Two levelling screws on a cultivator's tongue are cushioned by coil springs threaded over them. Every spring end needs a seat: eight on a machine, 1,200 a year.

The screw is M30. The springs are 80 mm outside and 48 mm inside, of 16 mm wire with ground ends, and push with up to 14 kN. On its other face the seat bears either on an M30 nut, 46 mm across flats, or on a flat milled on a 60 mm cross bar. That flat is 33 mm wide and 86 mm long between its shoulders, and the seat must sit down on it. The spring has to stay centred and must not rub on the thread. Some seats slide along the screw as the tongue works. Expect rain, mud and road salt.

The seat has to centre the spring, pass the screw and spread the load, and a single turned piece does all three. I make it from C45 bar, turned and bored, then zinc plated against the wet.

The rim is 85 mm across, so it covers the 80 mm spring and still drops between the shoulders of the 86 mm flat. A spigot of 47 mm enters the 48 mm coil and stands 8 mm high, with a 1 mm chamfer to lead the spring on. That holds the coil clear of the thread. The bore is 31 mm, so the seat slides on the M30 screw.

The rim is 10 mm thick. The coil presses at a mean radius of 32 mm, 8.5 mm outside the spigot's root: 14 kN x 8.5 mm, spread over the root's 148 mm circumference, gives about 48 MPa. The back is flat, so the same seat fits the nut and the cross bar.

The model, in OpenSCAD:

```openscad
// Spring cup.

$fn = 96;

CUP = 10;
CUP_RIM = 85;
CUP_BORE = 31;
LEVEL_SPRING = 80;
LEVEL_WIRE = 16;

spigot = LEVEL_SPRING / 2 - LEVEL_WIRE - 0.5;
spigot_height = 8;
spigot_chamfer = 1;

top = CUP + spigot_height;

rotate_extrude()
    polygon([
        [CUP_BORE / 2, 0],
        [CUP_RIM / 2, 0],
        [CUP_RIM / 2, CUP],
        [spigot, CUP],
        [spigot, top - spigot_chamfer],
        [spigot - spigot_chamfer, top],
        [CUP_BORE / 2, top]
    ]);
```
